A servo motor's front ball bearing, 32 mm outside, needs holding in its flange from the front, and the same piece has to carry the shaft seal. Measure rearward from the motor's mounting face.

The flange has a recess 53 across, open to the front, with its floor at 7.5. Four M3 threads lie in that floor on a 41 circle. From there a 34.2 bore runs to 9.65 for an O-ring of 1.5 cord, then the 32 bearing bore. The bearing's outer ring starts at 10. On the 15 mm shaft a circlip fills 9 to 10 and reaches 11 from the axis. The seal is a standard 15 x 22 x 5 lip seal, pressed in from the front.

The shaft can pull forward with 125 N. Hoses and paint mist reach the front, and IP65 applies. Nothing may stand ahead of the mounting face. Quantity: 600 a year.

Clamping the bearing comes first, so only the nose may touch. It reaches 10, while the rim's back stops at 7.2, 0.3 clear of the recess floor; tolerances then cannot leave the bearing loose. The nose is bored to 28, which keeps it on the outer ring and clears the circlip.

Turned aluminium 6061 suits a round piece with four holes, and 125 N is little for four M3 screws. The rim, 52.96 in the 53 recess, centres the seal on the shaft. The nose is 31.9, which leaves the O-ring 1.15 mm and squeezes it by 23%; it stops water that passes rim and screws.

The seal sits in a 22 bore from 2 to 7, behind a 1 mm lead-in, against a web 1 mm thick. Counterbores 3.2 deep sink the 3 mm screw heads. The front face lies at 1, behind the mounting face.

The model, in FreeCAD:

```python
"""Bearing retainer. Its rim centres the lip seal; an O-ring round its nose shuts out what passes rim and screws."""

import FreeCAD as App
import Part
from FreeCAD import Vector
from math import cos, radians, sin

EDGE, LEAD_IN = 0.3, 0.5
CLEARANCE = {3: 3.4, 4: 4.5, 5: 5.5}
COUNTERBORE = {3: 5.8, 4: 7.5, 5: 9.5}
RETAINER_SCREW_PCD, RETAINER_SCREW_SEAT = 41, 4.2
SPIGOT_PLAY = 0.04
RECESS_D, RETAINER_FACE, SEAL_MOUTH_D = 53, 1, 24
RECESS_FLOOR, NOSE_PLAY = 7.5, 0.1
RETAINER_DRAW = 0.3  # the back stands clear, so that the nose clamps the bearing at any tolerance
FRONT_BEARING = (15, 32, 9)  # bore, outside, width
FRONT_BEARING_Z = 10
ABUTMENT_D = 28
SEAL_D = 22
SEAL_Z = 2
SEAL_W = 5
SEAL_BACK_D = 18
SEAL_BACK_T = 1


def polar(radius, angle):
    a = radians(angle)
    return radius * cos(a), radius * sin(a)


def circle_of(pcd, count, start=0):
    return [polar(pcd / 2, start + 360 * k / count) for k in range(count)]


RETAINER_SCREWS = circle_of(RETAINER_SCREW_PCD, 4)


def broken(corners):
    """(diameter, z) points; a third number chamfers that corner."""
    points = []
    for k, (d, z, *edge) in enumerate(corners):
        if not edge:
            points.append((d, z))
            continue
        for other in (corners[k - 1], corners[(k + 1) % len(corners)]):
            way = Vector((other[0] - d) / 2, other[1] - z, 0).normalize() * edge[0]
            points.append((d + 2 * way.x, z + way.y))
    return points


def turned(corners):
    """A turned piece, from its half section."""
    points = [Vector(d / 2, 0, z) for d, z in broken(corners)]
    section = Part.Face(Part.makePolygon(points + points[:1]))
    return section.revolve(Vector(0, 0, 0), Vector(0, 0, 1), 360)


def screw_holes(size, places, face, seat, end):
    """Counterbored clearance holes from face to end; the head bears at seat."""
    hole = turned([(0, face), (COUNTERBORE[size], face), (COUNTERBORE[size], seat),
                   (CLEARANCE[size], seat), (CLEARANCE[size], end), (0, end)])
    return [hole.translated(Vector(x, y, 0)) for x, y in places]


RETAINER_NOSE_D = FRONT_BEARING[1] - NOSE_PLAY
RETAINER_D, RETAINER_BACK = RECESS_D - SPIGOT_PLAY, RECESS_FLOOR - RETAINER_DRAW
SEAL_FLOOR = SEAL_Z + SEAL_W

retainer = turned([
    (SEAL_D, RETAINER_FACE, (SEAL_MOUTH_D - SEAL_D) / 2), (RETAINER_D, RETAINER_FACE, EDGE), (RETAINER_D, RETAINER_BACK, LEAD_IN),
    (RETAINER_NOSE_D, RETAINER_BACK), (RETAINER_NOSE_D, FRONT_BEARING_Z, LEAD_IN), (ABUTMENT_D, FRONT_BEARING_Z),
    (ABUTMENT_D, SEAL_FLOOR + SEAL_BACK_T), (SEAL_BACK_D, SEAL_FLOOR + SEAL_BACK_T), (SEAL_BACK_D, SEAL_FLOOR),
    (SEAL_D, SEAL_FLOOR)])
retainer = retainer.cut(screw_holes(3, RETAINER_SCREWS, RETAINER_FACE, RETAINER_SCREW_SEAT, RETAINER_BACK))

result = retainer
Part.show(result)
```
